- Closes one end of a hollow brush roller under a pool robot. The same piece must serve both ends.
- Datum: its outer face.
- Core: ABS tube, 56 mm bore, 60 mm outside, starting 2.5 mm in. A soft finned sleeve, 64 mm across without its fins, is pulled over it and must not creep off.
- Drive, at one end only: a hexagonal plug, 14 mm across flats at its shoulder and 18 mm long, tapering 0.6° a side. The shoulder stands 0.2 mm off the face.
- An 8 mm stainless axle runs through the roller. At the driven end it stops 18 mm inside the face.
- Torque if the brush jams: 1.9 N m.
- The roller's axis is 46 mm above the floor; stay 8 mm clear of it.
- The core must flood and drain by itself.
- 160,000 a year.

At 160,000 a year one injection-moulded piece for both ends is worth some care. ABS also glues well to the ABS core.

A 36 mm radius flange stands more than 3 mm above the sleeve and holds it, yet stays 10 mm off the floor. Behind it a hollow spigot, 55.6 to 55.9 mm across, enters the core.

The socket is tapered like the plug, so the two seat snugly. Jammed, each flat takes 1,910 / (6 x 2.7 mm) = 118 N, a peak of about 3.3 MPa.

Beyond the socket, from 19 to 29 mm deep, a bore of 8.1 to 8.3 mm runs on the axle. At the driven end the axle reaches all of it; at the other it passes straight through the socket.

Six ribs tie the boss to flange and spigot. Between them lie six 11 mm holes, 570 mm² in all, that let water in and out.

The part in CadQuery (millimetres):

```python
"""Roller end. Its outer face is at z = 0. Six holes flood the roller, and drain it."""

from math import cos, radians, tan
import cadquery as cq

WALL, DRAFT = 2.5, 1
HEX_AF = 14
HEX_L = 18
ROLLER_FLANGE_R = 36
CORE_D = 60
CORE_WALL = 2
AXLE_D = 8
FLOOD_D = 11
FLOOD_R = 19.7
FINE = 0.6  # draft of the socket and the axle's bore


def drafted(root, tip):
    """A workplane at the root that looks towards the tip."""
    return cq.Workplane(cq.Plane((0, 0, root), (1, 0, 0), (0, 0, tip - root)))


def post(root, tip, d, draft=DRAFT):
    """A round boss, or the pin that forms a hole: d across at its tip, wider at its root."""
    h = abs(tip - root)
    cone = cq.Solid.makeCone(
        d / 2 + h * tan(radians(draft)), d / 2, h, cq.Vector(0, 0, root), cq.Vector(0, 0, tip - root)
    )
    return cq.Workplane(obj=cone)


def ribs(root, tip, w, l, r, draft=DRAFT):
    """Six radial ribs, centred at radius r: w by l at the tip, wider at the root."""
    h = abs(tip - root)
    grow = h * tan(radians(draft))
    return (
        drafted(root, tip)
        .polarArray(r, 30, 360, 6)
        .rect(w + 2 * grow, l + 2 * grow)
        .extrude(h, taper=draft)
    )


def hexagon(root, tip, af):
    """A hexagon plug or socket, af across flats at its root."""
    return drafted(root, tip).polygon(6, af / cos(radians(30))).extrude(abs(tip - root), taper=FINE)


def roller_socket():
    return hexagon(0.2, -HEX_L - 1, HEX_AF - 0.04)


spigot = CORE_D - 2 * CORE_WALL
result = (
    cq.Workplane("XY")
    .circle(ROLLER_FLANGE_R)
    .extrude(-WALL)
    .union(post(-WALL, -12, spigot - 0.4))
    .cut(post(-13, -WALL, spigot - 4.6))
    .union(post(-WALL, -HEX_L - 1 - WALL, HEX_AF + 5.6))
    .union(post(-HEX_L - 1, -HEX_L - 11, AXLE_D + 4.6))
    .union(ribs(-WALL, -11, 17.5, 1.3, 17.8))
    .cut(roller_socket())
    .cut(post(-HEX_L - 12, -HEX_L, AXLE_D + 0.1, FINE))
    .cut(cq.Workplane("XY").polarArray(FLOOD_R, 0, 360, 6).circle(FLOOD_D / 2).extrude(40, both=True))
)
```
